This clear laboratory tube measures, freezes and spins 50 mL of watery sample under a screw cap; 100 million are needed a year. It enters 30.2 mm rack holes and 29.8 mm blocks, rests in a 70° seat 15 mm high, takes strainers for a 27.8 mm mouth, and may measure 118 mm from tip to rim. Down from the rim, which stops on the cap's ceiling, the cap has a 28.17 mm sealing bead at 3.8 mm, its plug's end at 4.5 mm, and two right-hand ridges (6 mm lead, 30° flanks, 30.2 mm inside) centred from 2.7 to 10.2 mm, in a skirt at least 31.5 mm inside and 11.75 mm long. It must bear 16,000 × g with tip, cone and wall supported, 0.95 bar, −80 to 60 °C and ethanol, keep ice below the plug, and carry a lasting 5 to 50 mL scale.

Block and strainer leave 1 mm a side for the wall, so the barrel is 29.73 mm at its widest, the mouth 27.83 mm, and the wall 1.05 mm, or 0.95 mm at the rim. Clarified medical polypropylene, injection moulded, gives a clear wall and a true bore. Draft of 0.5° a side frees the core and still leaves 57 mL below the plug; the ice needs 54.5 mL.

The gate is central in the tip, so the melt loads the long core evenly. Its dimple leaves 1.29 mm of the 1.6 mm floor, which sees 0.75 × 15.2 MPa × (1.4 / 1.29)² = 13 MPa when spun.

Two ridges, 31.5 mm over their crests, overlap the cap's by 0.65 mm a side. An R0.5 edge leads the bead into the bore, which squeezes it by 0.4 mm. The 19 ticks stand 0.05 mm proud, so they neither wipe off nor notch the wall; a 12° upper ramp lets the cavity slide away. On bare ticks a volume has to be counted off and is easily misread by 5 mL, so the ten long ones are numbered 5, 10 and so on to 50. These figures are 3 mm high and as proud as the ticks, and each of their strokes has the same upper ramp. Their tops are level with the ticks' tops: the 50 then ends 98.5 mm above the tip, below the neck slides' seam at 98.8 mm, which would cut through a figure centred on its tick.

The model, in build123d:

```python
"""Tube. Z runs up from the underside of the tip; the rim, the brief's datum, is at RIM_Z = 114.55."""

from math import cos, pi, radians, tan
from build123d import *

HEIGHT = 115.8
SHOULDER_D = 28.2
DRAFT = 0.5
CONE_H = 15.2
CONE_ANGLE = 35  # a side
WALL = 1.05  # leaves a mouth of 27.8
FLOOR = 1.6  # carries the liquid's head over the gate dimple
TIP_R = 1.5
SHOULDER_R = 1.0
CONE_SEAM_Z = 8.5  # where the mould's tip insert ends
NECK_SEAM_Z = 98.8  # where the mould's neck slides begin
SEAM_R, SEAM_H = 0.2, 0.03  # the seams' round and height; so flat that the cone's is no undercut
RIM_R = 0.2
LEAD_IN = 0.5  # at the mouths of tube and cap
FIRST_ML, STEP_ML, NOMINAL_ML = 5, 2.5, 50
TICK_W = 0.6
TICK_H = 0.05  # engraved in the mould, so that they stand on an unnotched wall
TICK_FLANK, TICK_RAMP = 35, 12  # degrees, below and above; the cavity slides off over the ramp
TICK_START = 175  # degrees from +x
TICK_LONG, TICK_SHORT = 56, 48  # degrees of arc
FIGURE_H = 3  # in 5 rows
FIGURE_START = TICK_START + TICK_LONG + 4  # degrees from +x
FIGURE_COLUMN, FIGURE_GAP = 2.8, 0.8  # degrees; 3 columns a digit, and a gap that keeps each stroke a plain ridge
STROKES = {  # left, right, bottom and top of each stroke, in columns and rows
    "0": [(0, 1, 0, 5), (1, 2, 0, 1), (1, 2, 4, 5), (2, 3, 0, 5)],
    "1": [(1, 2, 0, 5)],
    "2": [(0, 2, 4, 5), (2, 3, 2, 5), (1, 2, 2, 3), (0, 1, 0, 3), (1, 3, 0, 1)],
    "3": [(0, 2, 4, 5), (0, 2, 2, 3), (0, 2, 0, 1), (2, 3, 0, 5)],
    "4": [(0, 1, 2, 5), (1, 2, 2, 3), (2, 3, 0, 5)],
    "5": [(1, 3, 4, 5), (0, 1, 2, 5), (1, 2, 2, 3), (2, 3, 0, 3), (0, 2, 0, 1)],
}
CAP_H = 13
CAP_DRAFT = 1
CAP_TOP = 1.25  # thickness over the rim
GATE_D, GATE_SUNK, DIMPLE_DEPTH = 1.2, 0.2, 0.3
TIP_DIMPLE_D = 2.8
STARTS, LEAD = 2, 6
THREAD_ARC = 450  # degrees of each ridge
RUN_OUT, RUN_OUT_DROP = 30, 0.6  # over these degrees each end sinks by so much
THREAD_D = 31.5  # over the tube's crests, at the lower end; both threads narrow upward by DRAFT
CREST_W, CREST_R, FLANK = 0.9, 0.2, 30  # CREST_W: between the flanks, before rounding
RIDGE_H = 1.1  # from the crest to its foot inside the wall
THREAD_BELOW_RIM = 1.4
TAPER = tan(radians(DRAFT))
SLOPE = tan(radians(CONE_ANGLE))
RIM_Z = HEIGHT - CAP_TOP
CAP_Z = HEIGHT - CAP_H
CONE_WALL = WALL / cos(radians(CONE_ANGLE))  # measured along the radius
KNEE_Z = CONE_H + (CONE_WALL - WALL) / (SLOPE - TAPER)  # where the bore meets the inside cone
RISE = LEAD * THREAD_ARC / 360
THREAD_Z = RIM_Z - THREAD_BELOW_RIM - RISE


def barrel_r(z):
    return SHOULDER_D / 2 + (z - CONE_H) * TAPER


def cone_r(z):
    return SHOULDER_D / 2 + (z - CONE_H) * SLOPE


def bore_r(z):
    return barrel_r(z) - WALL


def level(ml):
    """The height to which this volume fills the tube: the cone, then the tapered bore."""
    floor, knee = cone_r(FLOOR) - CONE_WALL, bore_r(KNEE_Z)
    in_cone = pi * (knee**3 - floor**3) / (3 * SLOPE)
    r = (knee**3 + 3 * TAPER * (1000 * ml - in_cone) / pi) ** (1 / 3)
    return KNEE_Z + (r - knee) / TAPER


def corners(sketch, *heights):
    """A half section's corners at these heights, from the axis outward."""
    return [v for v in sketch.vertices().sort_by(Axis.X) if v.X > 0.01 and any(abs(v.Y - z) < 0.001 for z in heights)]


def make_ridge(crest_r, way, z):
    """One start of the thread, rising from z and running out at both ends; way is 1 on the neck, -1 in the cap."""
    lean = tan(radians(FLANK))
    with BuildPart() as ridge:
        for angle in range(0, THREAD_ARC + 1, 10):
            to_end = min(angle, THREAD_ARC - angle)
            drop = RUN_OUT_DROP * max(0, 1 - to_end / RUN_OUT) ** 2
            up = LEAD * angle / 360
            foot_r = crest_r - up * TAPER - way * RIDGE_H
            height = RIDGE_H - drop
            with BuildSketch(Plane(Pos(0, 0, z + up) * Rot(0, 0, angle) * Plane.XZ.location)) as section:
                with Locations((foot_r + way * height / 2, 0)):  # tilted, so that the crest has draft
                    Trapezoid(CREST_W + 2 * height * lean, height, 90 - FLANK, rotation=CAP_DRAFT - 90 * way)
                fillet(section.vertices().sort_by(lambda v: abs(v.Y))[:2], CREST_R)
        loft()
    return ridge.part


def make_dimple(d):
    """The dished hollow round a gate pip, in a face at z = 0 that looks down."""
    with BuildPart() as dimple:
        with BuildSketch(Plane.XZ):
            with BuildLine():
                Polyline((d / 2, 0), (0, 0), (0, GATE_SUNK), (GATE_D / 2, GATE_SUNK))
                ThreePointArc((GATE_D / 2, GATE_SUNK), ((GATE_D + d) / 4, DIMPLE_DEPTH), (d / 2, 0))
            make_face()
        revolve(axis=Axis.Z)
    return dimple.part


def make_figures():
    """The long ticks' numbers, level with the ticks' tops; each stroke has the ticks' flank and ramp."""
    flank, ramp = (TICK_H / tan(radians(a)) for a in (TICK_FLANK, TICK_RAMP))
    with BuildPart() as figures:
        for ml in range(FIRST_ML, NOMINAL_ML + 1, round(2 * STEP_ML)):
            foot = level(ml) + TICK_W / 2 - FIGURE_H
            for place, digit in enumerate(str(ml)):
                for left, right, bottom, top in STROKES[digit]:
                    low, high = (foot + row * FIGURE_H / 5 for row in (bottom, top))
                    start = FIGURE_START + (4 * place + left) * FIGURE_COLUMN
                    with BuildSketch(Plane.XZ.rotated((0, 0, start))):
                        Polygon((barrel_r(low) - TICK_H, low - flank), (barrel_r(low) + TICK_H, low + flank),
                                (barrel_r(high) + TICK_H, high - ramp), (barrel_r(high) - TICK_H, high + ramp), align=None)
                    revolve(axis=Axis.Z, revolution_arc=(right - left) * FIGURE_COLUMN - FIGURE_GAP)
    return figures.part


ridge = make_ridge(THREAD_D / 2, 1, THREAD_Z)
dimple = make_dimple(TIP_DIMPLE_D)
figures = make_figures()
with BuildPart() as tube:
    # Tip, cone, barrel and neck
    with BuildSketch(Plane.XZ) as section:
        Polygon((0, 0), (cone_r(0), 0), (SHOULDER_D / 2, CONE_H), (barrel_r(CAP_Z), CAP_Z), (barrel_r(CAP_Z), RIM_Z),
                (bore_r(RIM_Z), RIM_Z), (bore_r(KNEE_Z), KNEE_Z),
                (cone_r(FLOOR) - CONE_WALL, FLOOR), (0, FLOOR), align=None)
        fillet(corners(section, 0), TIP_R)
        fillet(corners(section, FLOOR, CONE_H, KNEE_Z), SHOULDER_R)
        fillet(corners(section, RIM_Z)[0], LEAD_IN)
        fillet(corners(section, RIM_Z)[-1], RIM_R)
        # Seams
        sunk = SEAM_R - SEAM_H
        with Locations((cone_r(CONE_SEAM_Z) - sunk / cos(radians(CONE_ANGLE)), CONE_SEAM_Z),
                       (barrel_r(NECK_SEAM_Z) - sunk, NECK_SEAM_Z)):
            Circle(SEAM_R)
    revolve(axis=Axis.Z)
    add(dimple, mode=Mode.SUBTRACT)
    # Thread
    with PolarLocations(0, STARTS):
        add(ridge)
    flank, ramp = (TICK_H / tan(radians(a)) for a in (TICK_FLANK, TICK_RAMP))
    for i in range(round((NOMINAL_ML - FIRST_ML) / STEP_ML) + 1):
        z = level(FIRST_ML + i * STEP_ML)
        with BuildSketch(Plane.XZ.rotated((0, 0, TICK_START))):
            with Locations((barrel_r(z), z)):
                Polygon((-TICK_H, -TICK_W / 2 - flank), (TICK_H, -TICK_W / 2 + flank),
                        (TICK_H, TICK_W / 2 - ramp), (-TICK_H, TICK_W / 2 + ramp), align=None)
        revolve(axis=Axis.Z, revolution_arc=TICK_SHORT if i % 2 else TICK_LONG)
    add(figures)

result = tube.part
```
